Owners of a floor-cleaning robot change its battery through an opening in the underside, and this cover closes it and carries the 200 g pack; allow 20 N for a hard set-down. From the caster's axis on the centreline, the opening runs back to 73.2 mm and is 96.4 mm wide, its front corners slope from 25.9 mm back at the sides to 15.8 mm back at 21 mm off centre, and the caster's round housing of 24.5 mm radius cuts into its front; a ledge lies 2 mm above the underside, two pillars with 1.75 mm pilot holes end 3.6 mm above the underside at 26 mm back and 24.5 mm either side, and two notches, each 15 mm wide and 22 mm off centre, break the ledge at the rear edge and run 3.8 mm behind it, where the floor is 3 mm thick with 3.6 mm free above it. Nothing may stand below the underside, which runs 10 mm above the ground; 100,000 a year.

Two screws at the front can't hold the rear edge, where much of the pack's weight rests. Two hooks, each 14 mm wide and 22 mm off centre, therefore reach about 2.7 mm over the floor behind the opening. The owner tilts the cover in, hooks first, and drives two screws. Shared by four points, 20 N is about 5 N each.

The plate is 2 mm thick, equal to the ledge's depth, so it lies flush, with 0.3 mm of clearance round its straight edges. The pan heads sink into seats 4.8 mm wide, which leave 1.6 mm of plastic under each head. The hooks' tips are bevelled underneath to find the floor's edge.

I mould it in ABS. The hooks overhang the outline, so one mould half can form their undersides and no slide is needed. A field of 32 by 62 mm, 0.2 mm deep, takes the label.

The part in build123d (millimetres):

```python
"""Battery cover, as it lies in the robot: the caster's axis is at x = -117, +x points back, and z = 0 is the underside, with +z up."""

from build123d import *

DRAFT = 0.6
WALL, FLOOR_T = 2.5, 3
CLEAR_S = 2.5
CASTER_X = -117
WELL_R = 22
HATCH_T = 2
HATCH_SCREW = (-91, 24.5)
HATCH_HOOK_Y, HATCH_HOOK_W, HATCH_HOOK_L = 22, 14, 3  # the cover's rear edge hooks over the floor
HATCH = [(-101, 21), (-101, -21), (-91, -48), (-44, -48), (-44, 48), (-91, 48)]
SEAT_D, SEAT_H, SEAT_BORE = 7, 3.6, 4.8  # sunk screw seats of the covers


def pair(x, y):
    return [(x, -y), (x, y)]


def rect(x0, x1, y0, y1, r=0):
    with BuildSketch() as s:
        with Locations(((x0 + x1) / 2, (y0 + y1) / 2)):
            RectangleRounded(abs(x1 - x0), abs(y1 - y0), r) if r else Rectangle(abs(x1 - x0), abs(y1 - y0))
    return s.sketch


def discs(points, d):
    with BuildSketch() as s:
        with Locations(*points):
            Circle(d / 2)
    return s.sketch


def outline(points, grow=0):
    """A polygon; a third figure rounds that corner."""
    area = sum(a[0] * b[1] - a[1] * b[0] for a, b in zip(points, [*points[1:], points[0]]))
    points = points if area > 0 else points[::-1]
    with BuildSketch() as s:
        Polygon(*[p[:2] for p in points], align=None)
        for x, y, r in (p for p in points if len(p) == 3):
            fillet(s.vertices().sort_by_distance((x, y, 0))[0], r)
        if grow:
            offset(amount=grow, kind=Kind.INTERSECTION)
    return s.sketch


def pad(sketches, z0, z1, draft=DRAFT, mode=Mode.ADD, on=Plane.XY):
    """Extrudes from z0 to z1 above the plane, narrowing toward z1."""
    solids = []
    for face in (f for s in (sketches if isinstance(sketches, list) else [sketches]) for f in s.faces()):
        face, way = face if face.normal_at().Z > 0 else -face, Vector(0, 0, abs(z1 - z0))
        solid = Solid.extrude_taper(face, way, draft) if draft else Solid.extrude(face, way)
        solids.append((solid if z1 > z0 else solid.mirror(Plane.XY)).moved(on.offset(z0).location))
    if mode != Mode.PRIVATE:
        add(solids, mode=mode)
    return solids


def pocket(sketches, z0, z1, draft=DRAFT, on=Plane.XY):
    pad(sketches, z0, z1, draft, Mode.SUBTRACT, on)


def bores(points, d, z0, z1, on=Plane.XY):
    pocket(discs(points, d), z0, z1, 0, on)


ACROSS = Plane(origin=(0, 0, 0), x_dir=(1, 0, 0), z_dir=(0, -1, 0))  # sketch in x and z; heights run along -y


def hatch_plan(grow):
    with BuildSketch() as s:
        add(outline([(x, y, 3) for x, y in HATCH], grow))
        add(discs([(CASTER_X, 0)], 2 * (WELL_R + WALL - min(grow, 0))), mode=Mode.SUBTRACT)
    return s.sketch


def screw_seats(points, face, top):
    """Sunk seats for pan heads, from a cover's face up to what it is screwed to."""
    pad(discs(points, SEAT_D), face + 1, top)
    pocket(discs(points, SEAT_BORE), face - 3, top - 1.6)
    bores(points, CLEAR_S, face, top)


edge = HATCH[3][0] - 0.1
with BuildPart() as p:
    pad(hatch_plan(-0.1), 0, HATCH_T, 0)
    screw_seats(pair(*HATCH_SCREW), 0, SEAT_H)
    hook = [(edge - 2.4, 1), (edge, 1), (edge, FLOOR_T + 0.03), (edge + HATCH_HOOK_L - 0.6, FLOOR_T + 0.03), (edge + HATCH_HOOK_L, FLOOR_T + 0.6), (edge + HATCH_HOOK_L, FLOOR_T + HATCH_T), (edge - 2.2, FLOOR_T + HATCH_T, 1)]
    for y in (-HATCH_HOOK_Y, HATCH_HOOK_Y):
        pad(outline(hook), y - HATCH_HOOK_W / 2, y + HATCH_HOOK_W / 2, 0, on=ACROSS)
    pocket(rect(-84, -52, -31, 31, 2), 0, 0.2, 0)  # label field

result = p.part
```
